A glazed display cabinet for heated living rooms needs its left outer wall, 2,000 a year, standing between a base and a top 1,135 mm apart and reaching back to the room wall, 335 mm behind its front edge. Measured up from its lower end and back from that edge, base and top each send in two headed 7.8 mm connector bolts, 35 mm long, at 37 and 275 back, and two 8 mm dowels, 19 mm long, at 69 and 243; a 3 mm back sheet enters the inner face by 4.5 mm, centred 324.5 back. The inner face also carries two glass shelves, 30 N each, on 5 mm pegs 10 mm long at 367 and 751 up, 37 and 293 back, and a 5 kg door on two hinge plates centred 95.5 and 1,039.5 up, 37 back, each with two 6.3 mm screws 32 mm apart vertically; the buyer tightens everything from inside with a screwdriver.

The loads are small; the fittings set the thickness. I use 16 mm MDF, sawn, CNC-bored and grooved, then painted.

The buyer must tighten the bolts from inside, so each runs into an 8 mm edge hole and meets a 15 mm cam bore, centred 34 mm from the end. That bore is 12.5 mm deep and leaves 3.5 mm of board, so the outer face stays whole. The dowel holes are 19.5 mm deep, 0.5 mm more than the dowels need.

Shelf pegs and hinge screws all use 5 mm holes 12.5 mm deep, and the front ones share the line 37 mm behind the edge: one drill does them all. The back's groove is 3.6 mm wide and 5 mm deep, giving the sheet a little play. It runs the full height, so the back can slide in from above before the top goes on. The front edges have a 1 mm radius for the hand.

CAD program (CadQuery, mm):

```python
"""Left side: z = 0 at its lower end, y = 0 at its rear edge, so the front edge is at y = -335; the inner face looks along +x.

CASE_Z, TOP_Z and SHELF_ZS are heights above the floor, which lies 96 below the lower end; DOOR_HINGES are from mid-height.
"""

import cadquery as cq

HEIGHT = 1253
CASE_D = 335
EASE_R = 1  # board edges that a hand meets
BOARD = 16
TOP_T = 22
GLIDE_H, PLINTH_H = 3, 77
CASE_Z, TOP_Z = GLIDE_H + PLINTH_H + BOARD, HEIGHT - TOP_T
CASE_H = TOP_Z - CASE_Z
BACK_Y = -10.5
GROOVE_W = 3.6
GROOVE_D = 5
GROOVE_Y = BACK_Y - GROOVE_W / 2
SYSTEM, SETBACK, SYSTEM_D, HOLE_DEPTH = 32, 37, 5, 12.5
ROW_YS = (SETBACK - CASE_D, SETBACK - CASE_D + 8 * SYSTEM)
CAM_YS = (ROW_YS[0], -60)
DOWEL_YS = (CAM_YS[0] + SYSTEM, CAM_YS[1] - SYSTEM)
CAM_D, CAM_DEPTH, CAM_SETBACK = 15, 12.5, 34  # standard 15 mm cam connector
DOWEL_D = 8
DOWEL_L = 30
DOWEL_IN = 11
DOWEL_DEPTH = DOWEL_L - DOWEL_IN + 0.5
SHELF_ZS = (472, 856)
SHELF_DROP = 9
DOOR_HINGES = (-472, 472)
PLATE_SCREWS = (-SYSTEM / 2, SYSTEM / 2)


def face_bores(points, d, depth):
    inner_face = cq.Workplane("YZ", origin=(BOARD / 2, 0, 0))
    return inner_face.pushPoints(points).circle(d / 2).extrude(-depth)


def edge_joint(board, z, inward):
    """The holes of a cam joint in the board whose edge butts."""
    edge = cq.Workplane("XY", origin=(0, 0, z))
    bolts = edge.pushPoints([(0, y) for y in CAM_YS]).circle(DOWEL_D / 2).extrude(inward * CAM_SETBACK)
    cams = face_bores([(y, z + inward * CAM_SETBACK) for y in CAM_YS], CAM_D, CAM_DEPTH)
    dowels = edge.pushPoints([(0, y) for y in DOWEL_YS]).circle(DOWEL_D / 2).extrude(inward * DOWEL_DEPTH)
    return board.cut(bolts).cut(cams).cut(dowels)


def upright():
    """A left-hand upright, with its cams in the face that carries the shelves."""
    board = (
        cq.Workplane("XY", origin=(0, -CASE_D, 0))
        .box(BOARD, CASE_D, CASE_H, centered=(True, False, False))
        .edges("|Z and <Y")
        .fillet(EASE_R)
    )
    for z, inward in ((0, 1), (CASE_H, -1)):
        board = edge_joint(board, z, inward)
    groove = cq.Workplane("XY", origin=(BOARD / 2 - GROOVE_D, GROOVE_Y, 0)).box(
        GROOVE_D, GROOVE_W, CASE_H, centered=False
    )
    shelf_points = [(y, z - SHELF_DROP - CASE_Z) for y in ROW_YS for z in SHELF_ZS]
    return board.cut(groove).cut(face_bores(shelf_points, SYSTEM_D, HOLE_DEPTH))


hinge_points = [(ROW_YS[0], CASE_H / 2 + z + d) for z in DOOR_HINGES for d in PLATE_SCREWS]
side = upright().cut(face_bores(hinge_points, SYSTEM_D, HOLE_DEPTH))

result = side
```
